Background: a belt drives the wrist of a robot arm along one side of its forearm, and needs a lid against dust and oil mist. Datum: wrist axis at the forearm's middle plane; x toward the elbow, y outward; mm.

- Seat at y 47, ending in a step at x 146.5; 0.5 of squeezed gasket.
- M3 threads at (x, z): (-44.5, 0), (-9.5, ±43.5), (74.5, ±52), (139.5, ±53).
- Pulleys of Ø40.5 at x 0 and 102.5; they reach y 57 and 56.
- Round the first, a Ø80 cap with M3 heads on Ø74, up to y 51.5.
- The forearm's own surface is 61.5 from the middle plane at the step, and rounds off at radius 54 about the wrist axis.
- Nothing beyond y 66: the forearm folds into a slot.
- Removed to change the belt. 300 a year.

Only 4.5 mm lie between the pulley's end and the forearm's surface, and I keep that surface so that the arm still folds into its slot. The cover is sand cast A356 with a 3.4 mm wall, a little thin for sand, because the pulleys need the room.

Over the wrist pulley even that is tight. A 46 mm relief is milled inside to y 58.6, which leaves the pulley 1.6 mm and the wall about 2.9 mm at the middle. Toward the relief's front edge and sides, where the surface rounds off, the wall thins to about 2.3 mm.

The cast bosses of the three front screws would come within about 0.1 mm of the gear's cap, closer than a sand casting can hold. An 81 mm bore, milled 5 mm deep from the rim, cuts them back and clears the M3 heads by 1 mm above and 0.75 mm at the side. All seven screws are sunk to 2.5 mm above the rim. That hides the four rear heads; the front three, where the cover rounds off, stand up to about 0.7 mm out at their outer edge, still inside the radius of 54 and far below y 66. At the elbow end the edge stops 0.4 mm short of the step, so it doesn't jam against the paint.

The part in CadQuery (millimetres):

```python
"""Forearm belt cover. Here x counts from the elbow, so the wrist axis lies at x = -412.5; y and z are the brief's."""

import math
import cadquery as cq

FORE = 412.5  # elbow to J5
DRAFT = math.tan(math.radians(1.2))  # every outer cast face leans so much from the parting
NOSE = 110  # J3 to the J4 seam
FOREARM_ROWS = [(-NOSE + 4, -60, 60, 60, 2), (-135, -64, 63, 61.5, 2.4), (-175, -66, 65, 61.5, 3.4), (-225, -66, 66, 61.5, 4.2), (-275, -66, 66, 61.5, 4.8), (-335, -64, 64, 61.5, 5), (-380, -58, 58, 61.5, 5), (-FORE, -54, 54, 61.5, 5)]


def quarter(n):
    """Poles of one quarter of a section of fullness n, from (1, 0) to (0, 1)."""
    full = 0.5 ** (1 / n)
    k = (8 * min(full, 0.8) - 4) / 3
    square = max(full - 0.8, 0) / (31 / 32 - 0.8)
    side = [(1, 0), *((u + (1 - u) * square, v + (1 - v) * square) for u, v in ((1, 0.6 * k), (0.7 + 0.3 * k, 0.3 + 0.6 * k)))]
    return side + [(v, u) for u, v in reversed(side)]


def section(row):
    """The four edges of a section. They lean in from the parting at y = 0 by the draft."""
    at, low, high, half, n = row
    mid, depth, edges = (low + high) / 2, (high - low) / 2, []
    for way, side in ((1, 1), (-1, 1), (-1, -1), (1, -1)):
        poles = [(mid + way * u * (depth - DRAFT * half * v), side * half * v) for u, v in quarter(n)][::way * side]
        edges.append(cq.Edge.makeBezier([cq.Vector(at, y, z) for z, y in poles]))
    return edges


def even(rows, count):
    """Rows at even steps, on curves that pass through the given ones without overshooting."""
    steps = [math.hypot(b[0] - a[0], max(abs(v - u) for u, v in zip(a[1:4], b[1:4]))) for a, b in zip(rows, rows[1:])]
    rates = [[(v - u) / h for u, v in zip(a, b)] for a, b, h in zip(rows, rows[1:], steps)]
    slopes = [rates[0], *([2 * p * q / (p + q) if p * q > 0 else 0 for p, q in zip(a, b)] for a, b in zip(rates, rates[1:])), rates[-1]]
    out = []
    for i in range(count):
        s, k = i * sum(steps) / (count - 1), 0
        while k < len(steps) - 1 and s > steps[k]:
            s, k = s - steps[k], k + 1
        t, h = s / steps[k], steps[k]
        out.append([(1 + 2 * t) * (1 - t) ** 2 * a + t * (1 - t) ** 2 * h * p + t * t * (3 - 2 * t) * b + t * t * (t - 1) * h * q for a, b, p, q in zip(rows[k], rows[k + 1], slopes[k], slopes[k + 1])])
    return out


def body(rows, wall=0):
    """A smooth solid through the rows, or the room inside a wall. The last row is closed round its joint's axis."""
    near = [(rows[max(k - 1, 0)], rows[k + 1]) for k in range(len(rows) - 1)]
    thick = [[wall * math.hypot(1, (b[i] - a[i]) / (b[0] - a[0])) for i in (1, 2, 3)] for a, b in near] + [[wall] * 3]
    rows = even([(r[0], r[1] + t[0], r[2] - t[1], r[3] - t[2], r[4]) for r, t in zip(rows, thick)], len(rows) + 4)
    trunk = cq.Solid.makeLoft([cq.Wire.assembleEdges(section(r)) for r in rows])

    at, low, high, half, _ = rows[-1]
    mid = (low + high) / 2
    top, bottom = cq.Vector(at, half, mid), cq.Vector(at, -half, mid)
    edges = section(rows[-1])
    profile = cq.Wire.assembleEdges([edges[3], edges[0], cq.Edge.makeLine(top, bottom)])
    end = cq.Solid.revolve(profile, [], 180, top, bottom)

    faces = cq.Workplane(obj=trunk).faces("not <X").vals() + cq.Workplane(obj=end).faces("not %PLANE").vals()
    return cq.Workplane(obj=cq.Solid.makeSolid(cq.Shell.makeShell(faces)).fix())


CLEAR = 3.4  # M3
SINK = 6.2  # counterbores
SQUEEZED = 0.5
FLANGE = 80  # of the J5 reducer
SPLIT5 = 47
COVER5_WALL = 3.4
COVER5_END = -266
LAND = 2.5  # each head sinks to its land
FOREARM_BOLTS = [(-FORE - 44.5, 0), *((x, s * z) for x, z in ((-422, 43.5), (-338, 52), (-273, 53)) for s in (1, -1))]


def egg(plane, ra, length, rb):
    """Two circles, the second further along x, and their tangents."""
    spread = math.acos((ra - rb) / length)
    u, v = math.cos(spread), math.sin(spread)
    return (
        plane.moveTo(ra * u, ra * v)
        .threePointArc((-ra, 0), (ra * u, -ra * v))
        .lineTo(length + rb * u, -rb * v)
        .threePointArc((length + rb, 0), (length + rb * u, rb * v))
        .close()
    )


def outward(outline, p):
    """The direction from p to the nearest point of the outline."""
    t, step = 0.5, 0.005
    for _ in range(3):
        t = min((t + k * step for k in range(-100, 101)), key=lambda u: (outline.positionAt(u % 1) - p).Length)
        step /= 50
    return (outline.positionAt(t % 1) - p).normalized()


def cover5_plug(end, low):
    return (
        cq.Workplane("XY", origin=(0, 0, -99))
        .polyline([(-600, low), (end, low), (end - 30 * DRAFT, low + 30), (-600, low + 30)])
        .close()
        .extrude(198)
    )


face_y = SPLIT5 + SQUEEZED
dome = body(FOREARM_ROWS).intersect(cover5_plug(COVER5_END - 0.4, face_y))
room = body(FOREARM_ROWS, COVER5_WALL).intersect(cover5_plug(COVER5_END - 5, SPLIT5 - 5))

# The room in the cover, less a cast boss round each screw that runs into the wall
rim = dome.faces("<Y").val().outerWire()
boss_r = 0.7 * SINK
for x, z in FOREARM_BOLTS:
    p = cq.Vector(x, face_y, z)
    foot = cq.Workplane(cq.Plane(p, outward(rim, p), cq.Vector(0, 1, 0))).workplane(offset=-7)
    boss = egg(foot, boss_r, 24, boss_r + 3).workplane(offset=57)
    room = room.cut(egg(boss, boss_r + 2, 24, boss_r + 5).loft(ruled=True))

cover = dome.cut(room)

wrist = cq.Workplane("XZ", origin=(-FORE, 0, 0)).transformed(rotate=(0, 0, 7))
pulley_relief = wrist.circle(46 / 2).extrude(-(56 + 2.6))
flange_relief = wrist.circle((FLANGE + 1) / 2).extrude(-(face_y + 5))  # keeps the cast bosses off the flange cap and its screws
cover = cover.cut(pulley_relief).cut(flange_relief)

# Screw holes and their counterbores
above = cq.Workplane(cq.Plane((0, face_y + LAND + 45, 0), (1, 0, 0), (0, 1, 0)))
cover = cover.copyWorkplane(above).pushPoints(FOREARM_BOLTS).cboreHole(CLEAR, SINK, 45)

result = cover
```
